Carries the control electronics of a small vehicle above its drive motors. It should come out in one piece with the electronics on it.

Datum: vehicle middle; z 0 is the top of the two supporting ledges.

- Ledges: x 126 to 153 at each end, 144 wide, with M5 nuts at (±136, ±60).
- Room: x −153 to 261, y ±83. Between the ledges, motors rise to z −25. Beside each ledge, the wall that carries it (x 150 to 153 at each end) rises to z −16.
- Board at (−72, 0), 100 × 150, and board at (72, 0), 100 × 140; M3 fixings 6 mm in from their edges.
- Two motor drivers, 0.26 kg each, at (203, −48) and (203, 13), with M3 fixings 45 mm either side along x.
- Six motor leads rise between the boards, within x ±8 and y ±53. They move with the suspension and must not chafe.
- 120 a year, indoors.

The drivers sit beyond the last ledge, so the tray must be stiff enough to overhang by 103 mm. A 2 mm galvanised sheet, laser-cut and folded into a shallow channel, does this without welding or painting.

It is 404 mm long and 160 wide. Both long edges turn down, making it 14 mm deep. The folds pass outside the 144 mm ledges and end 4 mm above the wall there and 13 mm above the motors at their highest.

A slot 116 by 28 mm lies across the middle for the motor leads. With rubber trim on its edge, 112 by 24 mm stays open, and it still fits in the 44 mm between the boards.

Four 5.5 mm holes take the M5 screws. Twelve 4.2 mm holes take pressed-in standoffs and nuts, so everything is screwed on from above and the loaded tray lifts out once its cables are unplugged and four screws undone.

CAD program (CadQuery, mm):

```python
"""Tray."""

import cadquery as cq

SEAT_EDGE = 83
TRAY_T = 2
TRAY_X = (-148, 256)
TRAY_Y = SEAT_EDGE - 3
TRAY_SCREWS = [(x, y) for x in (-136, 136) for y in (-60, 60)]
TRAY_SLOT = (116, 28)
BOARD_INSET = 6
CONTROLLER_AT, CONTROLLER = (-72, 0), (100, 150)
POWER_AT, POWER = (72, 0), (100, 140)
FOOT_L = 10
DRIVER, DRIVERS_AT = (80, 56, 30), [(203, -48), (203, 13)]
CLEAR = {3: 3.4, 4: 4.5, 5: 5.5, 6: 6.6, 8: 9}
CLINCH = {3: (4.2, 6.3, 1.5), 4: (5.4, 7.9, 2), 5: (6.4, 8.7, 2), 6: (8.7, 11, 4)}      # hole, body, height


def tabs(size, at=(0, 0)):
    """The two screw holes of a bought module."""
    return [(at[0] + s * (size[0] + FOOT_L) / 2, at[1]) for s in (-1, 1)]


def board_holes(size, at=(0, 0)):
    return [(at[0] + i * (size[0] / 2 - BOARD_INSET), at[1] + j * (size[1] / 2 - BOARD_INSET)) for i in (-1, 1) for j in (-1, 1)]


BOARD_POSTS = board_holes(CONTROLLER, CONTROLLER_AT) + board_holes(POWER, POWER_AT)
MODULE_SCREWS = [p for at in DRIVERS_AT for p in tabs(DRIVER, at)]

inside = (
    cq.Workplane("XY", origin=(TRAY_X[0], 0, -12))
    .box(TRAY_X[1] - TRAY_X[0], 2 * (TRAY_Y - TRAY_T), 12, centered=(False, True, False))
    .edges("|X and >Z").fillet(TRAY_T)
)

tray = (
    cq.Workplane("XY", origin=(TRAY_X[0], 0, -12))
    .box(TRAY_X[1] - TRAY_X[0], 2 * TRAY_Y, 12 + TRAY_T, centered=(False, True, False))
    .edges("|X and >Z").fillet(2 * TRAY_T)
    .cut(inside)
    .copyWorkplane(cq.Workplane("XY", origin=(0, 0, TRAY_T)))
    .slot2D(*TRAY_SLOT, angle=90).cutBlind(-TRAY_T)
    .pushPoints(TRAY_SCREWS).hole(CLEAR[5])
    .pushPoints(BOARD_POSTS + MODULE_SCREWS).hole(CLINCH[3][0])
)

result = tray
```
